- Holds one end of a lift actuator on a flat aluminium face. The same piece serves at both ends, so 100 are needed a year.
- Pin axis: 19 mm from the mounting face.
- Actuator ends: 20 mm wide, 8 mm pin hole. The rod's end is a 20 mm round bar, chamfered 1 mm, that reaches 9 mm past the pin and leans up to 20 degrees.
- Pin: 8 mm clevis pin with 34.3 mm between its head and its clip.
- Load: 2000 N in normal lifting, 2500 N peak, mostly as a push toward the mounting face.
- The narrower mounting face is 30 mm wide.
- Used outdoors.

A fork milled from 6061 bar does this in one piece. The gap is 20.4 mm for the 20 mm actuator end, and the ears are 34 mm over their outsides to suit the pin. That leaves 6.8 mm an ear. At 2500 N the pin presses on them with 2500 / (2 × 6.8 × 8) = 23 MPa, which is low for this alloy.

The base is 6 mm thick, so its floor lies 13 mm from the pin. The corner of the rod's end sweeps a radius of about 12.8 mm and clears it at any lean.

The base is 70 by 20 mm and takes an M5 screw at each end, 27 mm from the middle. There the heads are clear of the ears and can be reached with a key. Most of the push goes straight into the mounting face. The screws locate the piece and hold it against the sideways rest and any pull. The ears' tops are rounded to 8 mm.

The model, in FreeCAD:

```python
"""Actuator clevis."""

import FreeCAD as App
import Part
from FreeCAD import Vector

SIDES = (-1, 1)
FORK_PIN, FORK_L, FORK_W, FORK_T, FORK_GAP, FORK_EARS, FORK_SCREW = 19, 70, 20, 6, 20.4, 34, 27
CLEAR = {3: 3.4, 4: 4.5, 5: 5.5, 6: 6.6, 8: 9, 10: 10.5}
NX = Vector(-1, 0, 0)
NZ = Vector(0, 0, -1)


def block(xs, ys, zs):
    return Part.makeBox(xs[1] - xs[0], ys[1] - ys[0], zs[1] - zs[0], Vector(xs[0], ys[0], zs[0]))


FORK_HOLES = [
    *[Part.makeCylinder(CLEAR[5] / 2, FORK_T, Vector(s * FORK_SCREW, 0, FORK_T), NZ) for s in SIDES],
    Part.makeCylinder(8.1 / 2, FORK_EARS, Vector(FORK_EARS / 2, 0, FORK_PIN), NX),
]

top = FORK_PIN + 9
part = block((-FORK_L / 2, FORK_L / 2), (-FORK_W / 2, FORK_W / 2), (0, top))
long_top_edges = [e for e in part.Edges if e.CenterOfMass.z > top - 0.01 and abs(e.Length - FORK_L) < 0.01]
part = part.makeFillet(8, long_top_edges)

for xs in ((-FORK_L, -FORK_EARS / 2), (-FORK_GAP / 2, FORK_GAP / 2), (FORK_EARS / 2, FORK_L)):
    part = part.cut(block(xs, (-FORK_W, FORK_W), (FORK_T, 40)))
for hole in FORK_HOLES:
    part = part.cut(hole)

result = part.removeSplitter()
Part.show(result)
```
